This cover closes the rear half of the electronics bay on a desktop robot's base plate; two are needed a year, for a dry laboratory. Measured from the column's axis and the plate's top, it meets the front cover at the axis, where that cover is 51 mm high, 260 mm wide at the foot and 250 mm at the top. The column's own cover, 64 mm across, passes through the joint. Boards and cables reach 44 mm back and 42 mm up, and the plate ends 62 mm back. Two 2.9 mm tapping screws rise 8 mm out of the plate, 38 mm back and 118 mm to each side. An M20 supply socket with a 26 mm flange and a 16 mm long thread faces backward, 60 mm to the right and 24 mm up; its nut is 3 mm thick. The only loads are plugging and a leaning hand.

Two covers a year cannot carry a mould, so this one is printed in PA12 powder and painted.

The wall is 2.5 mm thick. With the top at 51 mm, that leaves 48.5 mm inside, clear of the cables at 42 mm. The rear wall leans forward, so the socket gets a round boss, 32 mm across and 9 mm thick, with an upright face for its flange. At the flange's lower edge, 11 mm up, the wall alone would still stand 0.14 mm proud of that face and tilt the socket. So a flat 27 mm across, centred on the hole, is cut flush with the boss's face. Boss and nut take 12 mm of the 16 mm thread. The hole is 20.4 mm.

Two 8 mm posts run from the foot up to the roof. Their 2.3 mm pilot holes are 9.5 mm deep, so the 8 mm of screw does not bottom. Screwing from below leaves the outside free of heads.

The edge stops 0.15 mm short of the column's axis, half of a 0.3 mm seam. A half-round of 32.5 mm radius clears the column's cover by 0.5 mm.

CAD program (FreeCAD, mm):

```python
"""Rear base cover."""

import FreeCAD as App
import Part
from FreeCAD import Vector

BACK = Vector(-1, 0, 0)
SEAM = 0.3
BASE_COVER_PROFILE = ((-57, -5), (152, -5), (152, 3), (62, 51, 110), (-47, 51, 5))
BASE_COVER_SECTION = ((-131, -10), (131, -10), (124, 60), (-124, 60))
SCREW_SIZE, SCREW_LENGTH = 2.9, 13
BASE_COVER_SCREWS = [Vector(-38, y, -5) for y in (-118, 118)]
SOCKET_SEAT, SOCKET_THREAD, SOCKET_BOSS = Vector(-54, -60, 24), 20, 9
COLUMN_COVER_RADIUS = 32


def outline(*corners, inset=0):
    """The face through corners (x, y) or (x, y, radius), convex and taken anticlockwise."""
    points = [Vector(c[0], c[1], 0) for c in corners]
    turns = []
    for before, point, after, corner in zip(points[-1:] + points, points, points[1:] + points[:1], corners):
        a, b = (before - point).normalize(), (after - point).normalize()
        radius = corner[2] - inset if len(corner) > 2 else 0
        centre = point + (a + b) * ((radius + inset) / a.cross(b).Length)
        turns.append((
            radius,
            centre + Vector(-a.y, a.x, 0) * radius,
            centre - (a + b).normalize() * radius,
            centre + Vector(b.y, -b.x, 0) * radius,
        ))
    edges = []
    for (radius, start, middle, end), following in zip(turns, turns[1:] + turns[:1]):
        if radius:
            edges.append(Part.Arc(start, middle, end).toShape())
        edges.append(Part.LineSegment(end, following[1]).toShape())
    return Part.Face(Part.Wire(edges))


def along_x(face, start, end):
    """Extrudes a (y, z) face."""
    face.Placement = App.Placement(Vector(start, 0, 0), App.Rotation(Vector(1, 1, 1), 120))
    return face.extrude(Vector(end - start, 0, 0))


def along_y(face, start, end):
    """Extrudes an (x, z) face."""
    face.Placement = App.Placement(Vector(0, start, 0), App.Rotation(Vector(1, 0, 0), 90))
    return face.extrude(Vector(0, end - start, 0))


def base_cover_body(inset):
    body = along_y(outline(*BASE_COVER_PROFILE, inset=inset), -140, 140)
    body = body.common(along_x(outline(*BASE_COVER_SECTION, inset=inset), -70, 170))
    sides = sorted(body.Faces, key=lambda face: face.CenterOfMass.y)
    edges = [edge for side in (sides[0], sides[-1]) for edge in side.Edges if edge.CenterOfMass.z > 0]
    return body.makeFillet(4.5 - inset, edges)


cover = base_cover_body(0).cut(base_cover_body(2.5))
boss_body = base_cover_body(1)
for place in BASE_COVER_SCREWS:
    cover = cover.fuse(boss_body.common(Part.makeCylinder(4, 60, Vector(place.x, place.y, 0))))
cover = cover.common(Part.makeBox(70 - SEAM / 2, 280, 60, Vector(-70, -140, 0)))
cover = cover.cut(Part.makeCylinder(COLUMN_COVER_RADIUS + 0.5, 20, Vector(0, 0, 40)))

# Holes for thread-forming screws
for place in BASE_COVER_SCREWS:
    cover = cover.cut(Part.makeCylinder(0.8 * SCREW_SIZE / 2, SCREW_LENGTH + 1.5, place))

cover = cover.fuse(Part.makeCylinder(32 / 2, SOCKET_BOSS, SOCKET_SEAT, -BACK))
cover = cover.cut(Part.makeCylinder(27 / 2, 1, SOCKET_SEAT, BACK))  # the leaning wall would tilt the socket's flange
cover = cover.cut(Part.makeCylinder((SOCKET_THREAD + 0.4) / 2, SOCKET_BOSS, SOCKET_SEAT, -BACK))

result = cover.removeSplitter()
Part.show(result)
```
